The wound stator of an outer-rotor motor sits on this sleeve, and must come off with it for service. Heights run forward from the rear end of the lamination stack.

- Stack: 62 mm bore, 14 mm high, glued on. Its bore edge is sharp, and a round key of 5 mm diameter stands 1 mm into the bore at 0°.
- Support inside: pilot of 57.96 mm, seating face at 5 mm, and a boss of 45 mm that passes through the face.
- Five M2.5 button screws from the rear, on a 51 mm circle at 60°, 120°, 180°, 240° and 300°. Their heads are 1.4 mm high.
- Winding ends: begin at 67.4 mm diameter.
- Rotor floor: 3 mm behind the stack.
- Torque: 5.9 Nm at peak. About 47 W of heat flows inward to the support.
- Quantity: 1,000 a year.

Only about 2 mm of radius lies between stack and pilot, and heat must cross it, so the sleeve is a thin tube of 6061. Seat, bore and face are turned in one chucking, which keeps the air gap even; the screw holes and key groove follow in one set-up.

The seat is 61.96 mm, with 0.04 mm left for glue. Peak torque shears that glue by 5.9 / 0.031 / 2,730 mm² = 0.07 MPa. A groove for the key sets the stack's angle and leaves 0.9 mm of wall behind it.

A 65 mm collar, 1 mm thick, stops the stack and stays inside the winding. The undercut at its root, 0.8 x 0.3 mm, lets the sharp bore edge seat flat.

The screw flange is 2.5 mm thick and lies inside the tube, from 2.5 to 5 mm, so the screw heads stay clear of the rotor. It has five holes where six would fit, so the stator goes on one way only.

The model, in build123d:

```python
"""Stator sleeve. The wound stator comes off with it."""

import math
from build123d import *

CLEAR = {2.2: 2.4, 2.5: 2.7, 3: 3.2, 4: 4.2}  # close clearance holes
EDGE = 0.5
LEAD = 0.3
SLIP = 0.04
FRONT_Z = 55
CARRIER_BEARING = (30, 42, 7)
GEAR_Z = 46
WASHER_T = 0.5
RING_FLANGE_T = 2
CARRIER_Z = GEAR_Z - WASHER_T
CARRIER_T = 5
CARRIER_STEP = 1
CARRIER_BEARING_Z = CARRIER_Z - CARRIER_T - CARRIER_STEP - CARRIER_BEARING[2]
STATOR_BORE = 62
SHEET_T, SHEETS = 0.35, 40
STACK_L, STACK_TOP = SHEET_T * SHEETS, 43.5
STACK_Z = STACK_TOP - STACK_L
TAB_D, TAB_DEPTH, TAB_PLAY = 5, 1, 0.2  # round key on the stator's bore
SUPPORT_Z = FRONT_Z - RING_FLANGE_T
SUPPORT_WEB_T = 5
UNDERCUT_W = 0.8
UNDERCUT_DEPTH = 0.3
SLEEVE_BORE, SLEEVE_COLLAR_D, SLEEVE_COLLAR_T, SLEEVE_FLANGE_T, SLEEVE_EYE_D = 58, 65, 1, 2.5, 45.5
SLEEVE_PCD = 51
SLEEVE_M = 2.5
BOTTOM = (Align.CENTER, Align.CENTER, Align.MIN)


def polar(r, angle):
    return r * math.cos(math.radians(angle)), r * math.sin(math.radians(angle))


def half_section(corners):
    """Sketch of a turned piece. A corner is (r, z), or (r, z, size): a chamfer if positive, a fillet if negative."""
    with BuildSketch(Plane.XZ) as section:
        Polygon(*[c[:2] for c in corners], align=None)
        for r, z, size in (c for c in corners if len(c) == 3):
            corner = section.vertices().sort_by_distance((r, z, 0))[0]
            chamfer(corner, size) if size > 0 else fillet(corner, -size)
    return section.sketch


def pattern(pcd, count, angle=0):
    return [polar(pcd / 2, angle + 360 * k / count) for k in range(count)]


def from_above(z, points):
    return Locations(*[(x, y, z) for x, y in points])


SLEEVE_SCREWS = pattern(SLEEVE_PCD, 6)[1:]  # one place stays blank, so that the stator fits one way only
SUPPORT_END = STACK_Z - SUPPORT_Z
SUPPORT_WEB = CARRIER_BEARING_Z + CARRIER_BEARING[2] - SUPPORT_Z
SUPPORT_FACE = SUPPORT_WEB - SUPPORT_WEB_T
SLEEVE_FACE, SLEEVE_SEAT_R = SUPPORT_FACE - SUPPORT_END, (STATOR_BORE - SLIP) / 2
SLEEVE_OUTSIDE = [(SLEEVE_SEAT_R, STACK_L, EDGE), (SLEEVE_SEAT_R, 0), (SLEEVE_COLLAR_D / 2, 0), (SLEEVE_COLLAR_D / 2, -SLEEVE_COLLAR_T)]
SLEEVE_FRONT = [(SLEEVE_BORE / 2, STACK_L, EDGE), (SLEEVE_BORE / 2, SLEEVE_FACE), (SLEEVE_EYE_D / 2, SLEEVE_FACE, LEAD)]
SLEEVE_BACK = [(SLEEVE_BORE / 2, -SLEEVE_COLLAR_T, LEAD), (SLEEVE_BORE / 2, SLEEVE_FACE - SLEEVE_FLANGE_T), (SLEEVE_EYE_D / 2, SLEEVE_FACE - SLEEVE_FLANGE_T)]
TAB_AT = ((STATOR_BORE + TAB_D) / 2 - TAB_DEPTH, 0)

with BuildPart() as sleeve:
    revolve(half_section(SLEEVE_OUTSIDE + SLEEVE_BACK + SLEEVE_FRONT[::-1]), Axis.Z)
    with BuildSketch():
        Circle(SLEEVE_COLLAR_D / 2)
        Circle(SLEEVE_SEAT_R - UNDERCUT_DEPTH, mode=Mode.SUBTRACT)
    extrude(amount=UNDERCUT_W, mode=Mode.SUBTRACT)
    with Locations(TAB_AT):  # groove for the laminations' key
        Cylinder((TAB_D + TAB_PLAY) / 2, STACK_L, align=BOTTOM, mode=Mode.SUBTRACT)
    with from_above(SLEEVE_FACE, SLEEVE_SCREWS):
        Hole(CLEAR[SLEEVE_M] / 2, SLEEVE_FLANGE_T)

result = sleeve.part
```
